Two porous copper layers face each other 3.9 mm apart in an evacuated chamber, and small posts on a 12 mm grid must hold them apart. Each post carries about 17 N of clamp load and 14 N of air pressure, and should also lead water from one layer to the other. It's bonded to one layer at 800 °C and to the other at 750 °C, and then lives in clean water and vapour near 75 °C, where oil would spoil the vacuum. With sixteen in a chamber and 20,000 chambers, that is 320,000 a year.

A solid post would carry the load but no water, so I make it porous. Coarse 90/10 bronze powder, pressed lightly and sintered at 830 °C, keeps 30% open pores.

The post is a plain cylinder with flat ends, quick to press in these numbers and with no right way up. At 5 mm diameter the 31 N give 31/19.6 = 1.6 MPa, and most of the 12 mm grid stays open for vapour.

Its length is 3.98 mm, 0.08 more than the gap. Each end therefore sinks 0.04 mm into its layer, so load and water both find contact. It is left without the oil that sintered bronze often gets. Bronze in water still needs a life test for gas.

The part in CadQuery (millimetres):

```python
"""Pillar. Porous. It leads the water from wick to wick, and bears the pedestal's load through both, so it can't stand clear of them."""

import cadquery as cq

FIELD_H = 1.5
PEDESTAL_H = 3
HOT_WICK_T = 0.4
COLD_WICK_T = 0.2
PILLAR_D = 5
PILLAR_NIP = 0.04
PILLAR_H = FIELD_H + PEDESTAL_H - HOT_WICK_T - COLD_WICK_T + 2 * PILLAR_NIP

pillar = cq.Workplane("XY").circle(PILLAR_D / 2).extrude(PILLAR_H)

result = pillar
```
